Grippers bolt to this piece at the end of a robot's wrist, and users change them often. The tool side must follow ISO 9409-1-31.5-4-M5, with a 40 mm spigot, a 20 mm recess and a 5 mm pin hole.

Behind it is a reducer output, 53 mm across, with an 11 mm centring bore, six M3 threads on a 47 mm circle (first at 0 degrees) and a 3 mm pin hole at radius 16, at 90 degrees. A fixed ring, 80 mm across, surrounds the output and ends 0.5 mm behind its face. Keep the tool's face within 20 mm of the output.

For zeroing, a gauge with two 2 mm pins, 7 mm apart, bridges the seam at 270 degrees; its first pin sits in the ring, 4.5 mm behind the output face. Loads: 16 N m of twist, and 40 N m of bending in a crash. Splashes and dust. 300 a year.

Frequent tool changes wear threads and spigot, so I use C45 rather than aluminium. It is turned, drilled, tumbled and blackened. The rear spigot and rim are turned first, then the piece is turned round for the tool's spigot and recess.

It is 16 mm from output face to tool face. A disc 66 mm across covers the output, and the 40 mm spigot stands 8.5 mm out of it. That depth gives the M5 threads 9 mm of length without breaking through.

The six M3 screws must sit outside the spigot. Their 6 mm counterbores clear it by 0.5 mm and leave 4 mm of steel under the heads. At 3.5 kN each, friction 0.15 and 23.5 mm radius they hold 74 N m against 16. In a crash the bending adds 4 × 40 / (6 × 0.047) = 570 N to the worst screw.

At the back a 3 mm long spigot centres the piece and the pin clocks it. The centring bore runs through into the reducer, so the rear face is bedded in anaerobic sealant, which keeps splashes out and grease in.

The zero hole is in the rim, 2.5 mm ahead of the output face. But the rim lies 7 mm further in than the ring's skin, so a gauge with two equal pins ends 4.5 mm short of it. So I ask the gauge's designer for a front pin that slides out 7 mm further than the other. It then goes 2.5 mm into the rim, the full depth of the hole.

The part in FreeCAD (millimetres):

```python
"""Tool flange. z runs along its axis toward the tool; the output face of its reducer, UNIT[6], lies at z = 77.5."""

import math
import FreeCAD as App
import Part
from FreeCAD import Vector

FLANGE_X = 93.5
FIT = 0.04  # off the shaft of a locating fit
LEAD_IN = 0.5
PITCH = {3: 0.5, 4: 0.7, 5: 0.8, 6: 1, 8: 1.25, 10: 1, 12: 1, 16: 1.5}  # M10 to M16 are fine threads
CLEARANCE = {3: 3.4, 4: 4.5, 5: 5.5, 6: 6.6, 8: 9}
PIN_D, PIN_DEPTH, PIN_SPAN = 2, 2.5, 7  # zero holes across the seams of axes 2 to 6, for one two-pin gauge
NOSE_FRONT = 77
FLANGE_D, FLANGE_STEP_X = 66, 85
TOOL_SPIGOT, TOOL_RECESS, TOOL_RECESS_DEPTH, TOOL_PCD = 40, 20, 6, 31.5  # ISO 9409-1-31.5-4-M5


def polar(r, angle, y=0):
    return r * math.cos(math.radians(angle)), y + r * math.sin(math.radians(angle))


def ring(pcd, count, start=None):
    """Points on a bolt circle; unless start is given, none lies on the +x axis."""
    start = 180 / count if start is None else start
    return [polar(pcd / 2, start + 360 * k / count) for k in range(count)]


UNIT = {
    6: {
        "out_bolts": (47, 6, 3, 0),  # circle, count, thread, and the first angle unless it is half a step
        "dowel": (3, 16),  # diameter, radius
        "bore": 11,  # through the output
    },
}
OUTPUT_AT = {6: 77.5}  # the output face, along its axis
SPIGOT_H = 3


def level(z):
    return App.Placement(Vector(0, 0, z), App.Rotation())


def turned(corners):
    """Revolves a profile of (diameter, height) corners about the z axis."""
    points = [Vector(d / 2, 0, h) for d, h in corners]
    profile = Part.Face(Part.makePolygon(points + points[:1]))
    return profile.revolve(Vector(0, 0, 0), Vector(0, 0, 1), 360)


def holes(plane, at, d, depth, kind="drilled", through=False, above=0):
    """Cutters for like holes, entering at a plane that looks out of the metal.

    kind is drilled, tapped, reamed, or flat for a spot face; above is metal that stands over the plane.
    """
    corners = [(0, above), (d, above), (d, -depth)]
    if through or kind == "flat":
        corners.append((0, -depth))
    else:
        drill, drill_depth = d, depth
        if kind == "tapped":
            drill, drill_depth = d - PITCH[d], depth + 2.5 * PITCH[d]
        elif kind == "reamed":
            drill, drill_depth = d - 0.2, depth + 1
        if drill < d:
            corners += [(drill, -depth), (drill, -drill_depth)]
        corners.append((0, -drill_depth - drill / 2 * math.tan(math.radians(20))))
    tool = turned(corners)
    return [tool.transformed((plane * App.Placement(Vector(x, y, 0), App.Rotation())).toMatrix()) for x, y in at]


def tapped(plane, at, d, depth):
    return holes(plane, at, d, depth, "tapped")


def clear(plane, at, d, depth):
    return holes(plane, at, CLEARANCE[d], depth, through=True)


def bolt_ring(bolts):
    return ring(*bolts[:2], *bolts[3:])


def dowel_hole(axis, plane):
    d, r = UNIT[axis]["dowel"]
    return holes(plane, [(0, r)], d, d + 1, "reamed")


def top_holes(z, bolts, depth):
    return clear(level(z), bolt_ring(bolts), bolts[2], depth)


def lathe_piece(corners, *groups):
    piece = turned(corners)
    for tools in groups:
        piece = piece.cut(tools)
    return piece.removeSplitter()


def shaft_end(d, z, way=1):
    """The corners of a lead-in at the end z of a shaft that runs on toward way."""
    return [(d - 2 * LEAD_IN, z), (d, z + way * LEAD_IN)]


NOSE_SEAM = Vector(0, 0, NOSE_FRONT - 0.5)
FLANGE_SCREW_X = FLANGE_STEP_X - 3.5
FLANGE_PROFILE = [(0, OUTPUT_AT[6] - SPIGOT_H), *shaft_end(UNIT[6]["bore"] - FIT, OUTPUT_AT[6] - SPIGOT_H), (UNIT[6]["bore"] - FIT, OUTPUT_AT[6]),
                  *shaft_end(FLANGE_D, OUTPUT_AT[6]), (FLANGE_D, FLANGE_STEP_X - 2.5), (FLANGE_D - 5, FLANGE_STEP_X), (TOOL_SPIGOT - 0.02, FLANGE_STEP_X),
                  *shaft_end(TOOL_SPIGOT - 0.02, FLANGE_X, -1)[::-1], (TOOL_RECESS + 2 * LEAD_IN, FLANGE_X), (TOOL_RECESS, FLANGE_X - LEAD_IN),
                  (TOOL_RECESS, FLANGE_X - TOOL_RECESS_DEPTH), (0, FLANGE_X - TOOL_RECESS_DEPTH)]
FLANGE_HOLES = [holes(level(FLANGE_STEP_X), bolt_ring(UNIT[6]["out_bolts"]), 6, FLANGE_STEP_X - FLANGE_SCREW_X, "flat"),
                top_holes(FLANGE_SCREW_X, UNIT[6]["out_bolts"], FLANGE_SCREW_X - OUTPUT_AT[6]),
                tapped(level(FLANGE_X), ring(TOOL_PCD, 4), 5, 9),
                holes(level(FLANGE_X), [(0, TOOL_PCD / 2)], 5, 6, "reamed"),
                dowel_hole(6, App.Placement(Vector(0, 0, OUTPUT_AT[6]), App.Rotation(Vector(0, 1, 0), 180)))]
FLANGE_ZERO = holes(App.Placement(NOSE_SEAM + Vector(0, -FLANGE_D / 2, PIN_SPAN / 2), App.Rotation(Vector(1, 0, 0), 90)),
                    [(0, 0)], PIN_D, PIN_DEPTH, above=1)

result = lathe_piece(FLANGE_PROFILE, *FLANGE_HOLES, FLANGE_ZERO)
Part.show(result)
```
